This bush seals the upper rod of a breaker's piston: oil below it, nitrogen above. Heights count from its lower end.
- Rod: 170 mm, ground, moving at up to 10 m/s.
- Top stop: the piston's collar, 195 mm, meets the bush's lower end. The corner between collar and rod has a 4 mm fillet, undercut to 169 mm on the rod.
- Below: oil at up to 180 bar. Above: nitrogen at up to about 25 bar.
- Seat in the cylinder, entered from above: 222 mm bore up to height 15, a cone to 226 mm at height 19, then 226 mm. A drain port at height 28 leads to the return line.
- A sleeve, 226 mm outside and 197 mm inside, clamps the bush from above at height 78.
- Seals: three rod seals 170 x 185 x 10 mm, two for oil and one for gas; two O-rings of 5 mm cord, for the two seat diameters.
- The rod seals last only if they are spared the full oil pressure.
- 150 a year.

At 10 m/s, seals under 180 bar would soon burn, so the pressure must drop before it reaches them. The lowest 18 mm of the bore is a close land, 170.1 mm, which throttles the oil and guides the rod. Behind it a groove collects the leakage, and four 5 mm holes lead it to the drain. The two oil seals above see only return pressure. The gas seal sits last. Above the land the bore opens to 170.4 mm, so only the land guides the rod.

The chamfer under the land is 4 mm, because the piston's fillet reaches out to 177 mm. A chamfer of 2.5 mm would open the bore to only 175.1 mm: at the top stop the bush's edge would strike the fillet 0.1 mm before the faces meet, and could start a crack in the piston. With 3.5 mm the edge would clear the fillet by 0.05 mm a side, which the rod's play in the land uses up. With 4 mm the bore opens to 178.1 mm, and 0.5 mm stays clear even with the rod to one side. Of the land's 18 mm, 14 mm stay close.

The outside follows the seat's two diameters, 221.9 and 225.9 mm, but steps at height 38, so a ring of space stays open at the drain port. One O-ring on each diameter seals the drain space from oil and gas. Because of the step, the lower ring passes the drain port without being squeezed against its edge.

The clamp carries the thrust: 18 MPa on 16,000 mm² is 288 kN upwards. The bush is turned from 42CrMo4 tube. The seal grooves come first, then land and seat in one set-up, so they run true to each other.

CAD program (OpenSCAD, mm):

```openscad
// Upper seal bush.

$fn = 96;

FIT = 0.1;
UPPER_ROD = 170;
TOP_BUSH_D = 226;
TOP_BUSH_L = 78;
ROD_PLAY = 0.4;
SEAL_W = 7.5;
SEAL_GROOVE = 11;
LAND_CHAMFER = 4;  // clears the fillet at the piston's collar, which reaches out to 177 mm
// from the upper bush's underside
TOP_LEAK_Z = 18;
TOP_SEALS = [28, 44];
GAS_SEAL = 60;
TOP_ORINGS = [9, 48];
TOP_STEP_Z = 38;
LEAK_W = 6;
LEAK_DEPTH = 5;
LEAK_HOLE = 5;
SEAT_STEP = 4;

big = TOP_BUSH_D - FIT;
small = TOP_BUSH_D - SEAT_STEP - FIT;
land = UPPER_ROD + FIT;
chamfer = 1;
eps = 0.01;

// half sections, revolved about the bush's axis

module bore(d, start, end) {
    translate([0, start])
        square([d / 2, end - start]);
}

module o_ring_groove(d, z) {
    translate([d / 2 - 4, z - 3.25])
        square([4, 6.5]);
}

module body() {
    polygon([
        [0, 0],
        [small / 2 - chamfer, 0],
        [small / 2, chamfer],
        [small / 2, TOP_STEP_Z],
        [big / 2 - chamfer, TOP_STEP_Z],
        [big / 2, TOP_STEP_Z + chamfer],
        [big / 2, TOP_BUSH_L - chamfer],
        [big / 2 - chamfer, TOP_BUSH_L],
        [0, TOP_BUSH_L]
    ]);
}

module land_chamfer() {
    polygon([
        [0, -eps],
        [land / 2 + LAND_CHAMFER + eps, -eps],
        [land / 2 - eps, LAND_CHAMFER + eps],
        [0, LAND_CHAMFER + eps]
    ]);
}

module profile() {
    difference() {
        body();
        bore(land, -eps, TOP_BUSH_L + eps);
        land_chamfer();
        bore(UPPER_ROD + ROD_PLAY, TOP_LEAK_Z, TOP_BUSH_L + eps);
        bore(UPPER_ROD + 2 * LEAK_DEPTH, TOP_LEAK_Z, TOP_LEAK_Z + LEAK_W);
        for (z = concat(TOP_SEALS, [GAS_SEAL]))
            bore(UPPER_ROD + 2 * SEAL_W, z, z + SEAL_GROOVE);
        o_ring_groove(TOP_BUSH_D - SEAT_STEP, TOP_ORINGS[0]);
        o_ring_groove(TOP_BUSH_D, TOP_ORINGS[1]);
    }
}

difference() {
    rotate_extrude($fn = 240)
        profile();

    // four leak holes, drilled straight across the bush into the leak groove
    for (angle = [0, 90])
        translate([0, 0, TOP_LEAK_Z + LEAK_W / 2])
            rotate([90, 0, angle])
                cylinder(d = LEAK_HOLE, h = TOP_BUSH_D, center = true);
}
```
